- One of two bars that hold a plastic slide under the upper run of a rubber track, so that a slack belt can't drop onto the steel.
- It spans two parallel track plates, each 4 mm thick, with their inner faces 132.4 mm apart. Both have a 12.2 mm hole for it, and it is welded in from outside.
- It also helps to hold that gap while the plates are welded.
- The slide is 20 mm wide, sits midway between the plates in a 16 mm round saddle, and is held from above by a shoulder screw with an M6 thread 11 mm long.
- Load: half the weight of the sagging belt, under 20 N, with shaking.
- Mud and water.
- 120 a year.

With less than 20 N on it, the bar is sized by its joints. The saddle asks for 16 mm round, and S235 welds readily to the plates.

Each end is turned down to a 12 mm spigot, 3 mm long. That leaves a flat shoulder 1.5 mm wide all round, and the two shoulders, 132.4 mm apart, set the gap between the plates. The spigot stops 1 mm short of the plate's outer face and leaves a small recess for the weld. Both ends are alike, so the bar can go in either way round.

In the middle an M6 thread runs across the bar. It is 16 mm deep, the full diameter, so the 11 mm of screw can't bottom, and water and swarf fall out below. The thread has to be masked when the frame is coated, and must face up when the bar is welded in.

The part in FreeCAD (millimetres):

```python
"""Slide bar."""

import FreeCAD as App
import Part
from FreeCAD import Vector

FIT = 0.2  # added to each half of the gap between the plates
CHEEK_U = 66
PLATE_U = CHEEK_U + FIT
STOP_D = 16
SPIGOT_D = 12
SPIGOT_L = 3
EDGE = 1  # lead-in chamfer
X = Vector(1, 0, 0)


def turned(profile):
    """A solid of revolution about Z, from (radius, z) corners."""
    points = [Vector(r, 0, z) for r, z in profile]
    face = Part.Face(Part.makePolygon(points + points[:1]))
    return face.revolve(Vector(0, 0, 0), Vector(0, 0, 1), 360)


def stepped(half, shoulder, d, seat_d):
    """The outline of a shaft with a chamfered seat at each end."""
    end = [(d / 2, shoulder - EDGE / 2), (d / 2 - EDGE / 2, shoulder), (seat_d / 2, shoulder), (seat_d / 2, half - EDGE), (seat_d / 2 - EDGE, half), (0, half)]
    return [(r, -z) for r, z in reversed(end)] + end


def shoe_thread(d):
    """The M6 hole, from +X, for the slide's screw; it goes right through."""
    return Part.makeCylinder(3, d + 2, Vector(d / 2 + 1, 0, 0), -X)


def spigot_bar(d):
    return turned(stepped(PLATE_U + SPIGOT_L, PLATE_U, d, SPIGOT_D))


d = STOP_D

result = spigot_bar(d).cut(shoe_thread(d))
Part.show(result)
```
